- Core of the main brush of a floor robot: it carries two rubber flaps and two bristle strips, a quarter turn apart, and turns them at 1,200 rpm.
- Datum: its axis.
- Strips: 147.8 long, each on a T-shaped foot. The foot is 4.0 wide between radius 5.9 and 7.9; its neck is 2.0 wide. The free blade starts at radius 9.5 and ends at 18. Different blades must fit the same core.
- End caps: square spigots of 7.9, 10 long, bonded in; their flanges, 19 and 21 across, close the ends 148 apart.
- Torque: 0.05 N m running, 0.15 N m when jammed, fed in at one cap.
- Hair, grit and damp.
- 50,000 a year.

The section is the same from end to end, so I extrude it in ABS and saw it to 148. A moulding of this length would need long cores for the bore and for every slot, all with draft, and the strips would fit tightly at one end only.

The tube is 19 across, flush with the smaller cap and with the root of the blades. Four T-slots hold the strips: the neck is 2.2 wide, the foot 4.2, with 0.1 of play all round, so the strips slide in from the end and the caps then shut them in. The slots run straight, which lets a stiff bristle strip pass.

The bore is 8 square. It turns with the caps' spigots by its shape, and the bond only has to hold them in. Between bore and slots 1.8 of wall remains.

CAD program (CadQuery, mm):

```python
"""Roller tube. An extruded core: the strips slide into its slots, and the caps shut them in."""

import cadquery as cq

TUBE_D = 19.0
TUBE_BORE = 8.0
TUBE_LENGTH = 148.0
SLOT_R, SLOT_NECK, SLOT_FOOT = (5.8, 8.0), 2.2, 4.2  # four T-slots for flaps and bristles


def slot_outline():
    """A T-slot on +x."""
    low, high, neck, foot = SLOT_R[0], SLOT_R[1], SLOT_NECK / 2, SLOT_FOOT / 2
    return [(TUBE_D / 2, -neck), (high, -neck), (high, -foot), (low, -foot), (low, foot), (high, foot), (high, neck), (TUBE_D / 2, neck)]


tube = (
    cq.Workplane("XY")
    .circle(TUBE_D / 2)
    .rect(TUBE_BORE, TUBE_BORE)
    .extrude(TUBE_LENGTH / 2, both=True)
)

slot = cq.Workplane("XY").polyline(slot_outline()).close().extrude(TUBE_LENGTH / 2, both=True)
for a in range(0, 360, 90):
    tube = tube.cut(slot.rotate((0, 0, 0), (0, 0, 1), a))

result = tube
```
